Each of the two jaws of a sack gripper swings on a level shaft. One design should serve both jaws, whichever way round it is fitted.

Along the shaft, from its middle:
- Bearings at 160.2 mm on either side, 20 mm bore, held by set screws. Each inner ring reaches 14.5 mm inward and 6.5 mm outward of that.
- A side plate at 175.2 mm.
- The jaw's web, between 77.5 mm on one side and 125 mm on the other.
- A lever 12.7 mm thick, with a 22.3 mm hole, whose inner face is at 125 mm. It links the two jaws and may pass on 190 N m, through a link that pulls on it 36 mm from the shaft's axis, in a plane 117 mm from the middle.
- A cylinder pushes one of the jaws with 2.2 kN, in a plane 104 mm from the middle. The push enters through a plate fixed to the shaft from 78 to 87 mm.

Web and lever are fixed on for good. 400 a year.

The cylinder pushes near one bearing. By levers, that bearing takes 1.8 kN, which over the 73 mm to the plate bends the shaft with 0.13 kN m. Bright bar of 25.4 mm sees 82 MPa from that, so its full diameter is left as drawn and only the ends are turned. S355 is weldable and gives some reserve.

At 125 mm the bar steps down to 22 mm. The lever is pushed against that shoulder, which sets its place without a gauge, and is welded on both faces. The seat runs on for 7 mm beyond the lever, room for the outer fillet. If the lever has to pass all 190 N m, the seat twists with 91 MPa. The link then pulls with 5.3 kN. If the outer weld carried that alone, the far bearing's 0.7 kN, over the 298 mm to that weld, would bend the seat with 0.21 kN m, or 204 MPa. Bending and twist together count as 257 MPa, and S355 yields at 345 MPa.

Then comes the 20 mm journal, 0.02 mm under size to slide into the bearing. Its shoulder stays 1 mm short of the inner ring, and its end 7.5 mm clear of the side plate.

Both ends are alike, so the shaft fits either jaw.

CAD program (CadQuery, mm):

```python
"""Jaw shaft. Alike at both ends: a shoulder and a seat for the link lever, with room for its outer fillet, and then the journal."""

import cadquery as cq

T5 = 4.76
LEAD_IN = 0.5
HOOD_Y = 180
SIDE_Y = HOOD_Y - T5
SHAFT_D = 25.4
JOURNAL_D = 20
PILLOW_RING = (-14.5, 6.5)
SHELF_W = 30
PILLOW_Y = SIDE_Y - SHELF_W / 2
WEB_Y = (-77.5, 125)
LEVER_Y = WEB_Y[1]
LEVER_SEAT = 22


def half_section(*points):
    """A turned piece's half section, as (radius, z)."""
    return cq.Workplane("XZ").polyline(points).close()


shoulder, end, r = PILLOW_Y + PILLOW_RING[0] - 1, PILLOW_Y + PILLOW_RING[1] + 1, JOURNAL_D / 2 - 0.01
half = [(SHAFT_D / 2, LEVER_Y), (LEVER_SEAT / 2, LEVER_Y), (LEVER_SEAT / 2, shoulder - LEAD_IN), (LEVER_SEAT / 2 - LEAD_IN, shoulder), (r, shoulder), (r, end - 1), (r - 1, end), (0, end)]
shaft = half_section(*[(x, -z) for x, z in half[::-1]], *half).revolve(360, (0, 0, 0), (0, 1, 0))

result = shaft
```
